A tug on an appliance's mains cord must not reach the joints inside. The cord runs over a saddle between two screw bosses, and this item closes the grip from above. Heights are from the bosses' top faces; mm.

- Bosses: 15 apart, 7 across at the top, for ST2.9 × 9.5 screws.
- Cord: three-core, soft PVC sheath, 6.2 across. Its axis runs midway between the bosses, 2.9 below their tops.
- Saddle: 2.5 wide along the cord, its top 5.4 below the boss tops.
- Pull to hold: 150 N along the cord, without cutting the sheath.
- Mains leads are close by; the air is warm.
- One for each appliance, 100,000 a year.

The clamp sits among mains leads, so it is moulded in flame-retardant glass-filled PBT. It is a bar 23 mm long, 8 mm wide and 2.5 mm thick, with rounded ends and two 3.4 mm holes. The screws keep 7 mm of their length in the bosses.

A flat bar would pinch the cord over the saddle alone, by 0.8 mm: 6.2 mm of cord in a gap of 5.4 mm. Two teeth, 0.6 mm high, therefore stand 5 mm apart, one on either side of the saddle. They push the cord down where the saddle doesn't support it and force it into a shallow wave, which resists a pull better than a plain squeeze. The teeth are 1.4 mm wide and blunt, to spare the sheath. At 6.8 mm long they cover the cord's width and pass between the bosses. Whether the grip holds 150 N is to be tested.

The part in CadQuery (millimetres):

```python
"""Cord clamp."""

import cadquery as cq

CORD_D = 6.2
CLAMP_PITCH = 15
CLAMP_T = 2.5
BITE = 0.6

clamp = (
    cq.Workplane("XY")
    .slot2D(CLAMP_PITCH + 8, 8)
    .rarray(CLAMP_PITCH, 1, 2, 1)
    .circle(1.7)
    .extrude(CLAMP_T)
)

# two teeth bite the sheath on either side of the saddle
teeth = (
    cq.Workplane("XY")
    .rarray(1, 5, 1, 2)
    .rect(CORD_D + 0.6, 1.4)
    .extrude(-BITE)
)

result = clamp.union(teeth)
```
